In this drone motor the outer bell turns and drives the propeller directly. The shaft guides the bell and holds it down against thrust; it passes no drive torque.

Heights are from the underside of the lower bearing.

- Two 6004 bearings, 20 mm bore and 12 mm wide, start at heights 0 and 30. A loose spacer, 20.1 mm bore and 18 mm long, fills the gap between their inner rings.
- The bell's aluminium cap has a 22 mm bore. It rests on the upper bearing's inner ring at height 42, and its top face is at 58.
- Thrust of up to 580 N lifts the cap. The shaft must hold it and pull on the lower bearing's inner ring, by way of a washer and an M8 screw from below.
- The propeller hub centres itself on whatever stands above the cap, in a recess 26.1 mm wide and 3.5 mm deep.
- Hosed daily, with chemicals; 600 a year.

Thrust pulls upward, so the shaft is built like a bolt. A head 26 mm across and 3 mm high sits on the cap, and an M8 thread in the lower end draws the bearings up against it. The same head centres the propeller hub.

I turn it from 303 stainless, which machines well and needs only passivating. The bearing length is then ground to 20 k5 for a light press in both inner rings. Above it the diameter steps up to 22.07 mm, 0.07 mm tight in the cap, with a short cone to lead it in.

The lower end stops 0.5 mm inside the bearing, so the washer clamps the ring and not the shaft. A 12 mm bore, 32 mm deep from the top, takes out about 29 g. It ends well above the screw thread, so the two never meet.

The part in CadQuery (millimetres):

```python
"""Rotor shaft. The underside of the lower bearing is at z = 44."""

import cadquery as cq

BELL_TOP = 102
SHAFT_D = 20
BEARING_W = 12
BEARING_Z = (44, 74)
PITCH = {3: 0.5, 4: 0.7, 5: 0.8, 6: 1, 8: 1.25}


def tapped(body, m, z, depth):
    """A blind thread; its core hole is three pitches deeper."""
    start = cq.Workplane("XY", origin=(0, 0, z))
    thread = start.circle(m / 2).extrude(depth)
    core = start.circle(round(m - PITCH[m], 1) / 2).extrude(depth + 3 * PITCH[m])
    return body.cut(thread).cut(core)


def make_rotor_shaft():
    r, low, step = SHAFT_D / 2, BEARING_Z[0] + 0.5, BEARING_Z[1] + BEARING_W + 1
    # ground to 20 k5, and 0.07 tight in the cap
    shaft = (
        cq.Workplane("XZ")
        .polyline([
            (0, low), (r - 0.6, low), (r, low + 0.6), (r, step),
            (10.5, step), (11.035, step + 1), (11.035, BELL_TOP),
            (13, BELL_TOP), (13, BELL_TOP + 2.5), (12.5, BELL_TOP + 3), (0, BELL_TOP + 3),
        ])
        .close()
        .revolve(360, (0, 0, 0), (0, 1, 0))
    )
    shaft = tapped(shaft, 8, low, 17)
    bore = cq.Workplane("XY", origin=(0, 0, BELL_TOP + 3)).circle(12 / 2).extrude(-32)
    return shaft.cut(bore)


result = make_rotor_shaft()
```
